This is the rear half of a toy robot's pelvis. It closes over the hip mechanism and helps hold the torso on. Datum: x from the middle, y back from the joint with the front half, z above the floor, in mm.

A 6 mm hip axle lies in the joint at z 170 and carries about 7 N, plus rough handling. Two 0.9 mm leads leave on each side at z 160.5. A rocker's 3.7 mm tips pass out through both sides at z 181 and swing 2.6 mm either way. A 6 mm link rod crosses the front half at y −13, z 164. An inner cover has its back at y 7.8. Its spring seat at x 21, z 181 ends at y 17.5 and is pushed back with up to 40 N.

The torso's waist shell, 64 wide and reaching y 20, enters from above and ends at z 191.5. Its back has 8.7 mm holes at x ±20, z 198.3. Front bosses, 5.2 mm, end at y −11.8 there and at y −9.8 at x 0, z 157.5. The thighs' flat faces stand at x ±33 up to z 187. We need 100,000 a year.

The hip parts are already held in the front half, so this piece only has to close, back up the cover and hold the waist. It is a 1.8 mm ABS half shell, injection moulded and drawn backwards.

The joint runs through the hip axle, so axle and lead openings are half-round notches in the rim, and the legs' axle needs no threading through this piece. The side walls are thickened inside at the axle. They end at x 32.3, which leaves 0.7 mm to the thighs.

The rocker's openings reach 4.9 mm behind the joint, for half the tip plus its swing, and their edges lean 4° so that the mould shuts off cleanly.

Two ribs stand on the rear wall. One meets the spring seat at y 17.5 and takes its 40 N directly, and the other backs the middle of the cover at y 7.8.

The upper two screw pillars pass through the waist shell's holes. The same screws that close the pelvis therefore keep the torso on.

The model, in build123d:

```python
"""Pelvis back. The joint with the front half lies at y = 7 here, so y is 7 more than in the brief; x and z are the same.
Heights on HIP_PLANE run forward from the joint; side 1 is the front half and side -1 this one."""

import math
from bisect import bisect
from functools import cache
from itertools import accumulate
from build123d import *

def twin(points):
    """A symmetric outline from its right half."""
    return [*points, *((-p[0], *p[1:]) for p in points[::-1] if p[0])]


WALL, CASE_WALL = 1.8, 1.5
DRAFT, PIN_DRAFT, SHUT_OFF = 1.0, 0.8, 4  # the last on edges along which the mould's halves shut on each other
LEAN = END_LEAN = math.tan(math.radians(1.5))  # draft of lofted skins at the rim and at their ends
SKIRT = 1.0  # how far a loft reaches past its parting
ARCH_STEPS = 14
REACH = 50  # ribs and bosses run this far, until they meet the wall
FRONT = Plane.XZ
SIDE = Plane.YZ
SCREW, SMALL_SCREW = 2.6, 2.3  # pan-head tapping screws
SPIGOT, SCREW_FLOOR = 1.2, 1.6  # a boss enters the socket of its mate, whose floor carries the screw's head
PRESS = 0.06
LEAD_IN = 0.4  # chamfer of spigots, shaft ends and the holes that take them
HIP_Y = 7
HIP_Z = 170
LEG_SWING = 14
HIP_PLANE = FRONT.offset(-HIP_Y)
NECK_Z = 289.6
CHEST = [(192, 33.5, 30, 28, 2.2), (200, 33.6, 30.5, 28.5, 2.2), (207, 34.3, 31, 29, 2.2), (213, 37.5, 31, 30, 2.1), (220, 44, 31.5, 32, 2.1), (228, 51, 32.5, 34, 2.3), (238, 55.5, 35, 36, 2.5),
         (252, 57, 38, 37, 2.6), (268, 56, 38.5, 36.5, 2.6), (279, 51.5, 34, 34, 2.4), (286, 44, 26, 29, 2.3), (NECK_Z, 36, 19, 24, 2.3)]
BREAST = {213: (31.5, 2.05), 220: (33.2, 1.95), 228: (36, 2), 238: (40, 2.05), 252: (43.6, 2.15), 268: (41.5, 2.3)}  # front and fullness where it swells round the sunken panel
WAIST_INSET = 2.0
HIPS = [(150, 11, 16, 10, 2.2), (152.5, 22, 23, 17, 2.4), (157, 30.5, 27.5, 23, 2.8), (163, 32.2, 30, 26, 3), (176, 32.3, 33, 28, 3.2), (195, 32.4, 34, 28, 3.2)]
BELT = [(188.8, 41.5, 40, 33, 2.5, 2.5), (194, 41, 40.5, 33, 2.5), (199.5, 40, 40.5, 32.5, 2.5)]
WAISTBAND = [(194, 37.6, 39.5, 29.5, 2.5), (200, 37.3, 39.5, 29.5, 2.5), (206, 36.8, 39, 29, 2.5)]
CODPIECE = [(150.7, 10, 18, 0, 2.6), (153, 20.5, 27, 0, 3), (158, 29, 34, 0, 3), (170, 38, 39.5, 0, 3), (186, 40, 42, 0, 3), (200.2, 40, 42.3, 0, 3)]
CODPIECE_SIDES = twin([(15, 138), (21, 156), (30, 186), (32, 218)])
FACET_POINT, FACET_TILT = (169.5, 39.3), (19.5, 25)  # z and height where its two facets meet in a V; how far they turn sideways and down
BADGE = [(0, 183.5, 7), (14.5, 205, 4), (-14.5, 205, 4)]
PELVIS_SCREWS = [((-20, 198.3), 13), ((20, 198.3), 13), ((0, 157.5), 11)]
HIP_AXLE = 6
LINK_OFFSET = (-13, -6)
LINK_ROD = 6
LEAD_Z = 160.5  # where the leads pass into the thigh
ROCKER_Z, ROCKER_ARM, ROCKER_SPRING_X, ROCKER_SPRING_SEAT = 181, 34, 21, 16  # one spring before and one behind its left arm
ROCKER_PIVOT = 3.6
CAP_FACE = 6
CAP_SCREWS = [((-14, 188), -5), ((14, 188), -5)]


def flat(plane, side, level=0.0):
    """The parting plane, moved by level toward that side and facing it."""
    return Plane(plane.origin + plane.z_dir * side * level, plane.x_dir, plane.z_dir * side)


def spot(plane, u, v, h=0.0):
    return plane.from_local_coords((u, v, h))


def keep(shape, plane, side, level=0.0):
    kept = shape.split(flat(plane, side, level), Keep.TOP)
    return Compound([s for piece in (kept if isinstance(kept, list) else [kept]) if piece for s in piece.solids()])


def join(*shapes):
    return Compound(shapes[0].fuse(*shapes[1:]).solids()) if len(shapes) > 1 else shapes[0]


def less(shape, *tools):
    return Compound(shape.cut(*tools).solids())


def both(shape, tool):
    return Compound([s for found in shape.intersect(tool) for s in found.solids()])


def even(rows, count):
    """Rows at even steps, on curves that pass through the given ones without overshoot."""
    steps = [max(math.dist(a[:2], b[:2]), math.dist(a[2:4], b[2:4]), abs(a[4] - b[4])) for a, b in zip(rows, rows[1:])]
    rates = [[(q - p) / h for p, q in zip(a, b)] for a, b, h in zip(rows, rows[1:], steps)]
    slopes = [rates[0], *([2 * p * q / (p + q) if p * q > 0 else 0 for p, q in zip(a, b)] for a, b in zip(rates, rates[1:])), rates[-1]]
    out = []
    for i in range(count):
        s, k = i * sum(steps) / (count - 1), 0
        while k < len(steps) - 1 and s > steps[k]:
            s, k = s - steps[k], k + 1
        t, h = s / steps[k], steps[k]
        out.append([(1 + 2 * t) * (1 - t) ** 2 * a + t * (1 - t) ** 2 * h * p + t * t * (3 - 2 * t) * b + t * t * (t - 1) * h * q for a, b, p, q in zip(rows[k], rows[k + 1], slopes[k], slopes[k + 1])])
    return out


def arch(u0, v0, u1, v1, high, n0, n1, skew=0.0, lift=0.0):
    """Points of a half section from one rim point to the other. n: 2 is an ellipse, 4 nearly square; skew moves the crown toward the first point; lift raises the rim."""
    a, b = Vector(u0, v0, lift - SKIRT), Vector(u1, v1, lift - SKIRT)
    reach, fine = (b - a).length / 2, []
    for k in range(241):
        t = math.pi * k / 240
        power = 2 / (n0 + (n1 - n0) * (1 - math.cos(t)) / 2)
        across = math.copysign(abs(math.cos(t)) ** power, math.cos(t))
        rise = (high + SKIRT) * (1 + skew * across) * math.sin(t) ** power if 0 < k < 240 else 0
        fine.append((a + b) / 2 - (b - a) / 2 * (1 - LEAN * rise / reach) * across + Vector(0, 0, rise))
    run = [0, *accumulate((q - p).length for p, q in zip(fine, fine[1:]))]
    marks = [(bisect(run, s := run[-1] * k / ARCH_STEPS) - 1, s) for k in range(1, ARCH_STEPS)]
    return [a, *(fine[i] + (fine[i + 1] - fine[i]) * ((s - run[i]) / (run[i + 1] - run[i])) for i, s in marks), b]


def hull(rows, plane, side, inset=0.0, ends=(None, None), count=16):
    """Half of a flowing body, lofted through rows (u0, v0, u1, v1, height, n0, n1, skew, lift): the two rim points of each section, and how high and full it is.
    inset moves the skin inward; ends gives how far each end moves in, if not by the inset (less than 0 leaves a room open)."""
    rows = even(rows, count)
    grid = [arch(*row) for row in rows]
    middles = [Vector((r[0] + r[2]) / 2, (r[1] + r[3]) / 2, r[8]) for r in rows]
    wires = []
    for i, points in enumerate(grid):
        before, after = max(i - 1, 0), min(i + 1, count - 1)
        across = (points[-1] - points[0]).normalized()
        along = across.cross(Vector(0, 0, 1))
        along *= math.copysign(1, along.dot(middles[after] - middles[before]))
        moved = []
        for j, p in enumerate(points):
            tangent = points[j + 1] - points[j - 1] if 0 < j < ARCH_STEPS else Vector(0, 0, 1)
            normal = tangent.cross(grid[after][j] - grid[before][j]).normalized()
            normal *= math.copysign(1, normal.dot(p - middles[i] + Vector(0, 0, SKIRT)))
            q = p - normal * inset
            if i in (0, count - 1):
                inward, shift = along * (1 if i == 0 else -1), ends[i > 0]
                q += inward * ((inset if shift is None else shift) - (q - p).dot(inward))
            moved.append(q + along * END_LEAN * (q.Z - rows[i][8]) * (1 - 2 * i / (count - 1)))
        step = sum((q - p).length for p, q in zip(moved, moved[1:])) / ARCH_STEPS
        for j in (0, -1):
            moved[j] = Vector(moved[j].X, moved[j].Y, points[j].Z)
        slant = along * END_LEAN * (1 - 2 * i / (count - 1))
        ways = [(across * LEAN + (Vector(0, 0, 1) + slant) * way) * step for way in (1, -1)]
        world = lambda p: spot(plane, p.X, p.Y, p.Z * side)
        curve = Edge.make_spline([world(p) for p in moved], [world(w) - plane.origin for w in ways], parameters=list(range(ARCH_STEPS + 1)), scale=False)
        wires.append(Wire([curve, Edge.make_line(world(moved[-1]), world(moved[0]))]))
    return Solid.make_loft(wires)


def upright(rows, side):
    """Rows (v, u0, u1, height on side 1, height on side -1, n0, n1, skew) of a body that stands along v."""
    return [(u0, v, u1, v, up if side > 0 else down, n[0], n[:2][-1], sum(n[2:]), 0) for v, u0, u1, up, down, *n in rows]


def centred(rows, side):
    """Rows (v, half width, height on side 1, height on side -1, n) of a symmetric body."""
    return upright([(v, -w, w, *rest) for v, w, *rest in rows], side)


def grown(points, by):
    """A polygon (u, v, corner radius) with its sides moved outward."""
    turn = math.copysign(1, sum(a[0] * b[1] - a[1] * b[0] for a, b in zip(points, [*points[1:], points[0]])))
    out = []
    for a, p, b in zip([points[-1], *points], points, [*points[1:], points[0]]):
        e, f = Vector(p[0] - a[0], p[1] - a[1]).normalized(), Vector(b[0] - p[0], b[1] - p[1]).normalized()
        move = Vector(e.Y + f.Y, -e.X - f.X) * (turn * by / (1 + e.dot(f)))
        radius = max(p[2] + by * math.copysign(1, turn * e.cross(f).Z), 0.3) if len(p) > 2 and p[2] else 0
        out.append((p[0] + move.X, p[1] + move.Y, radius))
    return out


def contour(points, place):
    """The wire of a polygon (u, v, corner radius); place turns u and v into a point."""
    corners = []
    for a, p, b in zip([points[-1], *points], points, [*points[1:], points[0]]):
        c = Vector(p[0], p[1])
        if len(p) < 3 or not p[2]:
            corners.append([c])
            continue
        e, f = Vector(a[0], a[1]) - c, Vector(b[0], b[1]) - c
        half = math.radians(e.get_angle(f)) / 2
        cut = min(p[2] / math.tan(half), 0.48 * e.length, 0.48 * f.length)
        radius = cut * math.tan(half)
        e, f = e.normalized(), f.normalized()
        corners.append([c + e * cut, c + (e + f).normalized() * (radius / math.sin(half) - radius), c + f * cut])
    corners = [[place(p.X, p.Y) for p in corner] for corner in corners]
    edges = []
    for corner, following in zip(corners, [*corners[1:], corners[0]]):
        edges += [Edge.make_three_point_arc(*corner)] if len(corner) > 1 else []
        edges.append(Edge.make_line(corner[-1], following[0]))
    return Wire(edges)


def prism(points, plane, h0, h1, draft=DRAFT):
    """A polygon at height h0, extruded to h1; it narrows by the draft on the way (widens, if that is negative)."""
    low = contour(points, lambda u, v: spot(plane, u, v, h0))
    if not draft:
        return Solid.extrude(Face(low), plane.z_dir * (h1 - h0))
    high = contour(grown(points, -abs(h1 - h0) * math.tan(math.radians(draft))), lambda u, v: spot(plane, u, v, h1))
    return Solid.make_loft([low, high], ruled=True)


def peg(plane, at, h0, h1, d, draft=DRAFT):
    """A round pin of diameter d at height h0, which narrows by the draft toward h1."""
    base = Plane(spot(plane, *at, h0), plane.x_dir.rotate(Axis((0, 0, 0), plane.z_dir), 37), plane.z_dir * math.copysign(1, h1 - h0))
    if not draft:
        return Solid.make_cylinder(d / 2, abs(h1 - h0), base)
    return Solid.make_cone(d / 2, d / 2 - abs(h1 - h0) * math.tan(math.radians(draft)), abs(h1 - h0), base)


def turned(profile, origin=(0, 0, 0), axis=(0, 0, 1), start=(1, 0, 0), angle=360):
    """A profile (radius, height, corner radius) revolved about an axis; it begins toward start."""
    origin, axis, start = Vector(origin), Vector(axis).normalized(), Vector(start).normalized()
    return Solid.revolve(Face(contour(profile, lambda r, h: origin + start * r + axis * h)), angle, Axis(origin, axis))


def box_line(u0, v0, u1, v1, r=0):
    return [(u0, v0, r), (u1, v0, r), (u1, v1, r), (u0, v1, r)]


def trim(shape, plane, side, inset):
    """A skin ends on its parting; a room reaches a little past it."""
    return keep(shape, plane, side, -0.5 if inset else 0)


def lofted(rows, plane, side, inset, **how):
    return trim(hull(rows, plane, side, inset, **how), plane, side, inset)


def rod(a, b, d, start=None):
    a, b = Vector(a), Vector(b)
    return Solid.make_cylinder(d / 2, (b - a).length, Plane(a, start, b - a) if start else Plane(a, z_dir=b - a))


def block(x0, y0, z0, x1, y1, z1):
    return Solid.make_box(abs(x1 - x0), abs(y1 - y0), abs(z1 - z0), Plane((min(x0, x1), min(y0, y1), min(z0, z1))))


def rib(outline, plane, side, tip=0.0):
    """A rib with this outline at its tip, which thickens toward the wall."""
    return prism(outline, plane, side * tip, side * REACH, -PIN_DRAFT)


def boss(plane, at, side, tip, d, bore, depth=REACH):
    """A tube from the wall to its tip, cored down to the wall or as deep as a pin can be."""
    return less(peg(plane, at, side * tip, side * REACH, d, -PIN_DRAFT), peg(plane, at, side * (tip - 0.1), side * (tip + depth), bore, PIN_DRAFT))


def screw_boss(plane, at, side, tip, d=SMALL_SCREW):
    return boss(plane, at, side, tip, 2 * d, 0.8 * d, 6.5 * d)


def spigot_chamfer(plane, at, tip, d):
    return turned([(d / 2 - LEAD_IN - 0.1, tip - 0.1), (d / 2 + 0.3, tip - 0.1), (d / 2 + 0.3, tip + LEAD_IN + 0.3)], spot(plane, *at), plane.z_dir, plane.x_dir + plane.y_dir)


def pillars(screws, plane, side, d=SCREW):
    """Bosses that join two halves: side 1 takes the thread, side -1 has a socket for it and carries the screw's head."""
    if side > 0:
        return [less(screw_boss(plane, at, 1, level - SPIGOT, d), spigot_chamfer(plane, at, level - SPIGOT, 2 * d)) for at, level in screws]
    return [less(peg(plane, at, level, -REACH, 2 * d + 2.4, -PIN_DRAFT), peg(plane, at, level - SPIGOT, level + 1, 2 * d + 0.2, 0)) for at, level in screws]


def wells(screws, plane, side, d=SCREW, play=0.2):
    """Counterbores for the screws' heads."""
    profile = lambda level: [(0, level - SPIGOT + 0.2), ((d + play) / 2, level - SPIGOT + 0.2), ((d + play) / 2, level - SPIGOT - SCREW_FLOOR), (d + 0.05, level - SPIGOT - SCREW_FLOOR),
                             (d + 0.05 + (REACH + level) * math.tan(math.radians(PIN_DRAFT)), -REACH), (0, -REACH)]
    return [turned(profile(level), spot(plane, *at), plane.z_dir, plane.x_dir + plane.y_dir) for at, level in screws] if side < 0 else []


def hollow(skin, room, plane, side, inside):
    """A half shell: the skin less its room, in which the ribs and bosses are left standing."""
    stubs = [stub for feature in inside if (stub := keep(feature, plane, -side)).solids()]
    return join(less(skin, less(room, *inside)), *stubs)


@cache
def chest(side, inset=0.0, swollen=True):
    rows = [(z, w, BREAST[z][0], back, BREAST[z][1]) if swollen and side > 0 and z in BREAST else (z, w, front, back, n) for z, w, front, back, n in CHEST]
    return lofted(centred(rows, side), FRONT, side, inset, ends=(-inset / 4, None), count=20)


@cache
def pelvis_skin(side, inset=0.0):
    bodies = [lofted(centred(rows, side), HIP_PLANE, side, inset, count=count) for rows, count in ((HIPS, 14), (BELT, 4), (WAISTBAND, 4))]
    if side > 0:
        codpiece = both(lofted(centred(CODPIECE, 1), HIP_PLANE, 1, inset, count=14), prism(grown(CODPIECE_SIDES, -inset), HIP_PLANE, -1, 44, 11))
        aside, down = (math.tan(math.radians(tilt)) for tilt in FACET_TILT)
        for x in (1, -1):
            codpiece = keep(codpiece, Plane(spot(HIP_PLANE, 0, *FACET_POINT), z_dir=(x * aside, -1, -down)), -1, inset)
        bodies.append(codpiece)
    return join(*bodies)


def rocker_turn(swing):
    """How far the rocker turns when the left thigh swings back."""
    return -math.degrees(math.atan((ROCKER_Z - HIP_Z) * math.tan(math.radians(swing)) / ROCKER_ARM))


def rocker_bearings(side, depth):
    pivot = rod((0, HIP_Y, HIP_Z), (0, HIP_Y, ROCKER_Z + 10), ROCKER_PIVOT + 0.15, (0, side, 0))
    return [less(prism(box_line(-5, z - 0.7, 5, z + 0.7), HIP_PLANE, 0, side * depth, -PIN_DRAFT), pivot) for z in (ROCKER_Z - 5.5, ROCKER_Z + 5.5)]


def spring_peg(side, end):
    return peg(HIP_PLANE, (ROCKER_SPRING_X, ROCKER_Z), side * (ROCKER_SPRING_SEAT - 3), side * end, 3.5, -PIN_DRAFT)


def pelvis_inside(side):
    features = pillars(PELVIS_SCREWS, HIP_PLANE, side)
    for x in (1, -1):  # the side walls are thicker where they bear the hip axle and the link rod
        features.append(rib(box_line(x * 28, HIP_Z - 5.5, x * 34, HIP_Z + 5.5), HIP_PLANE, side))
        features += [rib(box_line(x * 26.5, HIP_Z - 14, x * 34, HIP_Z - 0.5), HIP_PLANE, 1, -LINK_OFFSET[0] - LINK_ROD / 2 - WALL)] * (side > 0)
    spring_rib = box_line(ROCKER_SPRING_X - 0.7, ROCKER_Z - 3.5, ROCKER_SPRING_X + 0.7, ROCKER_Z + 3.5)
    if side < 0:  # two ribs back up the hip cap
        return features + [rib(spring_rib, HIP_PLANE, -1, ROCKER_SPRING_SEAT + CASE_WALL), rib(box_line(-0.6, ROCKER_Z - 7, 0.6, ROCKER_Z + 7), HIP_PLANE, -1, CAP_FACE + WALL)]
    return features + [*rocker_bearings(1, REACH), rib(spring_rib, HIP_PLANE, 1, ROCKER_SPRING_SEAT), spring_peg(1, REACH), *pillars(CAP_SCREWS, HIP_PLANE, 1, SMALL_SCREW)]


def link_bores():
    return [peg(SIDE, (HIP_Y + LINK_OFFSET[0], HIP_Z + LINK_OFFSET[1]), x * 25, x * 60, LINK_ROD - PRESS, 0) for x in (1, -1)]


def pelvis_notches(side):
    waist = both(chest(side, WAIST_INSET - 0.25), block(-50, -50, 202, 50, 50, 206.5))
    notches = [waist] + [prism(box_line(-32.3, 202, 32.3, 206.5), FRONT, -HIP_Y - 1, 0.2, 0)] * (side > 0)
    room = 2.3 + 32.3 * math.tan(math.radians(-rocker_turn(LEG_SWING)))
    for x in (1, -1):
        notches += [rod((x * 26, HIP_Y, z), (x * 34, HIP_Y, z), d, (0, side, 0)) for z, d in ((HIP_Z, HIP_AXLE), (LEAD_Z, 4))]
        notches.append(prism(box_line(x * 28, ROCKER_Z - 2.8, x * 34, ROCKER_Z + 2.8), HIP_PLANE, -side, side * room, SHUT_OFF))
    return notches


@cache
def make_pelvis(side):
    with BuildPart() as part:
        add(hollow(pelvis_skin(side), pelvis_skin(side, WALL), HIP_PLANE, side, pelvis_inside(side)))
        if side > 0:
            add(prism(BADGE, HIP_PLANE, 38.6, 43.3, 8))
            add(prism(grown(BADGE, -2.6), HIP_PLANE, 42.6, 44, -15), mode=Mode.SUBTRACT)
            add(prism([(0, 191.5), (6.3, 201.6), (-6.3, 201.6)], HIP_PLANE, 42, 43.8, 45))
            add(link_bores(), mode=Mode.SUBTRACT)
        add(wells(PELVIS_SCREWS, HIP_PLANE, side) + pelvis_notches(side), mode=Mode.SUBTRACT)
    return part.part


result = make_pelvis(-1)
```
